Two taper roller bearings carry a robot's wrist in the end of its forearm. This ring sits between their inner rings and sets the preload.

- Bearings 50 × 72 × 15 mm, in seats at both ends of the forearm's hub. The facing inner-ring faces lie 27.05 mm either side of the hub's middle, and are 56 mm across.
- Real pairs can need up to 0.64 mm more length. The preload wanted is 0.03 mm.
- The hub's bore between the seats is 65 mm.
- Both outer rings are pressed home before the gap is measured, and the ring then goes in through one of them. At their narrow end they are about 62.7 mm wide inside.
- A 50 mm shaft goes through later. Until then the ring lies loose in the closed hub, and must not drop out of line.
- A nut clamps the stack with about 20 kN.
- It runs in grease and never comes out in normal service.
- One for each robot, 300 a year.

No fixed length would suit every pair of bearings. The ring is turned 0.9 mm too long, and its faces are then ground to the gap measured in that hub, less 0.03 mm. With nominal bearings it ends up 54.1 mm long.

Its middle is a collar of 62 mm, which passes the outer ring with 0.7 mm to spare. A collar of 64 mm would lie closer in the hub's 65 mm bore, but it is 1.3 mm too wide to go in. Towards each end the ring slopes down to a neck of 56 mm, 8 mm long. That matches the inner rings' faces and keeps the collar away from rollers and cages.

Before the shaft arrives, the ring can sag by 1.5 mm. That is 0.45 mm too much for the 1 mm bevel on the shaft's end alone, so the bore also has a bevel of 1 mm at each end, measured after grinding. The shaft's end then finds its way in with 0.55 mm to spare, and lifts the ring into line.

The bore is 50.1 mm, a free fit on the shaft. At the necks there are 492 mm² of steel, so the nut's 20 kN gives 41 MPa. With the bevels, the faces keep 331 mm² and bear 60 MPa. In 42CrMo4 the ground faces don't settle, and the preload stays.

CAD program (CadQuery, mm):

```python
"""Wrist spacer."""

import cadquery as cq


class Sizes:
    """The named sizes of one piece or unit."""


LEAD_IN = 1


class AXLE(Sizes):
    d = 50
    bearing_w = 15
    seat = 27
    stand_out = 0.05
    spacer_d = 56
    collar = (62, 8, 12)
    cones = (seat + stand_out, seat + stand_out + bearing_w)


def wrist_spacer_profile():
    """Its collar passes the bearings' outer rings, and keeps it near the middle of the hub until the shaft is in; the bore's bevels make up for its sag."""
    (collar, neck, slope), half, bore, c = AXLE.collar, AXLE.cones[0], AXLE.d + 0.1, LEAD_IN
    end = [(collar, half - slope), (AXLE.spacer_d, half - neck), (AXLE.spacer_d, half), (bore + 2 * c, half), (bore, half - c)]
    return [(d, -z) for d, z in end[::-1]] + end


profile = wrist_spacer_profile()

result = (
    cq.Workplane("XZ")
    .polyline([(d / 2, z) for d, z in profile])
    .close()
    .revolve(360, (0, 0), (0, 1))
)
```
